A rigid vacuum elbow of 54 mm tube has to be joined to a thin bellows, and this ring is the link between them. Taking the elbow's shoulder as zero, a spigot 52.5 mm across with a 50 mm bore reaches 1 mm into the ring. At 13.5 mm lies the bellows' flat end rim, 0.15 mm thick, 50 mm inside and 58 mm outside. The elbow joint can be reached only from outside. Vacuum pulls on the ring with 263 N along its axis, and no gas or wash water may be trapped on the vacuum side. Plan for 2,000 a year.

Two very different welds meet in this piece. At the elbow end a 52.6 mm socket, 1 mm deep, centres the ring on the spigot. The outside matches the 54 mm tube for 2.5 mm, so the seam joins equal diameters about 2 mm thick and can be fused right through from outside.

A 1.5 mm long chamfer then leads up to a 56.5 mm band with a 3.25 mm wall. At the far end a bead 58 mm across and 1 mm wide offers the bellows' rim an edge of its own diameter for an edge weld. The rim touches only the outer 1 mm of the face. From there the face falls away by 0.6 mm toward the bore, so the lap is an open wedge that pumps out and drains.

The pull of 263 N is trivial for these sections. The ring is turned from 304L hollow bar.

The part in FreeCAD (millimetres):

```python
"""Collar."""

import FreeCAD as App
import Part
from FreeCAD import Vector

IN = 25.4

weld_play = 0.1  # of an end in its weld socket, close enough to fuse without filler
tube_d, bore = 2.125 * IN, 50
spigot_d = 52.5
spigot_length = 1
bead_d, bead_wide = 58, 1
bead_land, bead_relief = 1, 0.6  # inside its land the end face falls away, so the lap traps no gas
collar_d, collar_length, collar_chamfer, collar_land = 56.5, 13.5, 1.5, 2.5


def bead_outline(d, length):
    """(r, z) from a neck of diameter d over the bead to the end face."""
    r, under = bead_d / 2, length - bead_wide
    return [(d / 2, under - (r - d / 2)), (r, under), (r, length)]


def bead_face(length):
    """(r, z) from the land that the bellows' rim lies on down to the bore."""
    return [(bead_d / 2 - bead_land, length), (bore / 2, length - bead_relief)]


def weld_socket(d, pipe_bore, mouth, seat):
    """(r, z) down a socket of diameter d to the bore."""
    return [(d / 2, mouth), (d / 2, seat), (pipe_bore / 2, seat)]


elbow_socket = spigot_d + weld_play
collar_socket, collar_bead = weld_socket(elbow_socket, bore, 0, spigot_length), bead_outline(collar_d, collar_length)
collar_band = [(tube_d / 2, 0), (tube_d / 2, collar_land), (collar_d / 2, collar_land + collar_chamfer)]
collar_outline = [*reversed(collar_socket), *collar_band, *collar_bead, *bead_face(collar_length)]

points = [Vector(r, 0, z) for r, z in collar_outline]
profile = Part.Face(Part.makePolygon(points + points[:1]))

result = profile.revolve(Vector(0, 0, 0), Vector(0, 0, 1), 360)
Part.show(result)
```
